- This piece carries the loose weighing pan of a 220 g balance and stops it when someone leans on it.
- Datum: top of the steel floor plate, on the pan's axis.
- Pan: its flat underside lies at +7.7 mm and is 84.4 mm across, inside a corner radius of 2 mm. Its rim is 88.4 mm wide inside.
- Below: a steel cone, 6.2 mm across at +1 mm and 4.6 mm at its flat top, +6 mm. The support lifts off it by hand.
- A fixed spill collar round the cone is 18 mm outside and 13.7 mm inside, with its top at +4 mm. Never touch it.
- Normal load is 2.2 N. Under a 20 N push the cone sinks; after 1.5 mm the support must land on the floor plate, which then takes about 9 N.
- Dead weight loads the cell: stay under 30 g.
- Wiped with water or 70% ethanol. Yearly need: 3,000.

A wide, light dish with a conical socket is wanted 3,000 times a year. Die-cast A380 gives disc, rim and socket in one shot, and all flanks taper so that it leaves the die.

- **Disc:** 84 mm across, it ends 0.2 mm short of the pan's corner radius, so the pan lies flat. At 1.5 mm thick the whole piece weighs about 28 g (10.5 cm³ x 2.7 g/cm³).
- **Rim:** it stiffens the thin disc and ends 1.5 mm above the floor plate, which sets the overload travel. It lands about 41 mm from the axis, a wide stance against a push off centre.
- **Hub:** 9.4 mm across at its foot, it hangs inside the spill collar with about 2 mm of air all round. The disc roofs the collar over and still clears it by 0.7 mm when the rim has landed.
- **Socket:** it has the cone's own taper, so there is no side play. Its floor stays 0.3 mm above the cone's top, so the flanks carry.

The part in build123d (millimetres):

```python
"""Pan support. Under an overload its rim lands on the floor plate.

z = 0 is the bench; the top of the floor plate, the brief's datum, lies at z = 41.5.
"""

from build123d import *

SHEET = 1
PAN_Z = 50
PAN_T = 0.8
DECK_Z = 40.5
FLOOR_Z = DECK_Z + SHEET
CONE_SEAT = [(3.1, 42.5), (2.3, 47.5)]
OVERLOAD = 1.5
ADD = Mode.ADD


def outline(corners, inset=0):
    """A sketch through corners (u, v) or (u, v, radius)."""
    with BuildSketch() as sketch:
        with BuildLine():
            Polyline(*[c[:2] for c in corners], close=True)
        make_face()
        for u, v, r in (c for c in corners if len(c) == 3 and c[2]):
            fillet(sketch.vertices().sort_by_distance((u, v, 0))[0], r)
        if inset:
            offset(amount=-inset, kind=Kind.INTERSECTION)
    return sketch.sketch


def turned(profile, mode=ADD):
    """Revolves corners (r, z) about z."""
    revolve((Plane.XZ * outline(profile)).faces(), Axis.Z, mode=mode)


def round_piece(profile):
    with BuildPart() as piece:
        turned(profile)
    return piece.part


top, land = PAN_Z - PAN_T, FLOOR_Z + OVERLOAD
(mouth, low), tip = CONE_SEAT

result = round_piece([(0, top), (42, top), (41.8, land), (40.4, land), (40.2, top - 1.5, 0.6), (4.9, top - 1.5, 0.6), (4.7, low), (mouth, low),
                    tip, (2.2, tip[1] + 0.3), (0, tip[1] + 0.3)])
```
